- Upright shaft that drives the wheels of a floor robot through a swivelling turret.
- Datum: the underside of the turret's roof, heights upward.
- It runs in the turret's neck, a bore of 3.7 from 0 to 7.4, and in a top bearing, a bore of 2.2 from 17.4 to a closed end at 24.6.
- A plastic bevel gear goes on from below: bore 1.97, 6.35 long, top face at -0.05.
- A plastic spur gear goes on from above: bore 1.97, 6 long, underside at 7.7.
- Both are pressed on and must not slip or creep along.
- The wheel axle crosses below; its top is at -7.6.
- 20 mN m at 135 rpm, 73 mN m when the motor stalls. The robot's weight does not rest on it. When the robot is lifted, the turret and its wheels, well under 1 N, hang from it by the two gears.
- 200,000 a year.

Both gears need an exact height, and a plain rod would leave that to the press operator. So the middle is 3.5 across, from -0.05 to 7.7, and each gear is pressed on until it meets a shoulder. The pair then encloses the turret's neck with 0.35 of float.

The ends are 2 mm. In stall they see 16 x 73 / (π x 2³) = 46 MPa of shear, which soft low-carbon steel carries easily. The ends are knurled where the gears sit, since a smooth 2 mm shaft would rely on the plastic's grip alone. The knurl's rolled crests are 2.18 across and bite by 0.2 into the bores of 1.97; the program leaves them out.

Heading suits the shape and the number. The shaft starts as 3.5 wire, both ends are extruded down to 2 mm, and no chips are cut. It is 30 long. The foot ends 1.2 above the axle, and the top runs 6.2 mm deep in its bearing, 1 mm short of the closed end.

CAD program (FreeCAD, mm):

```python
"""Turret shaft. The gears are pressed over its knurled ends to the two shoulders, which leave it 0.35 of float in the turret's neck.
The knurls are drawn flush, as plain 2 mm ends. The solid stands with its foot on z = 0, which is 6.4 below the underside of the turret's roof.
CHAMBER_TOP, SHAFT_Z, SHAFT_STEP and GEAR_Z are heights from a level 9.6 below that underside."""

import FreeCAD as App
import Part
from FreeCAD import Vector

PIN_D = 2.0
CHAMBER_TOP = 9.6
THRUST_GAP = 0.05
SHAFT_D, SHAFT_L, SHAFT_Z, SHAFT_STEP = 3.5, 30, 3.2, CHAMBER_TOP - THRUST_GAP
GEAR_Z = 17.3


def pin(length):
    rod = Part.makeCylinder(PIN_D / 2, length)
    return rod.makeChamfer(0.2, [e for e in rod.Edges if isinstance(e.Curve, Part.Circle)])


SHAFT_SHOULDERS = (SHAFT_STEP - SHAFT_Z, GEAR_Z - SHAFT_Z)

z0, z1 = SHAFT_SHOULDERS
shaft = pin(SHAFT_L).fuse(Part.makeCylinder(SHAFT_D / 2, z1 - z0, Vector(0, 0, z0)))

result = shaft.removeSplitter()
Part.show(result)
```
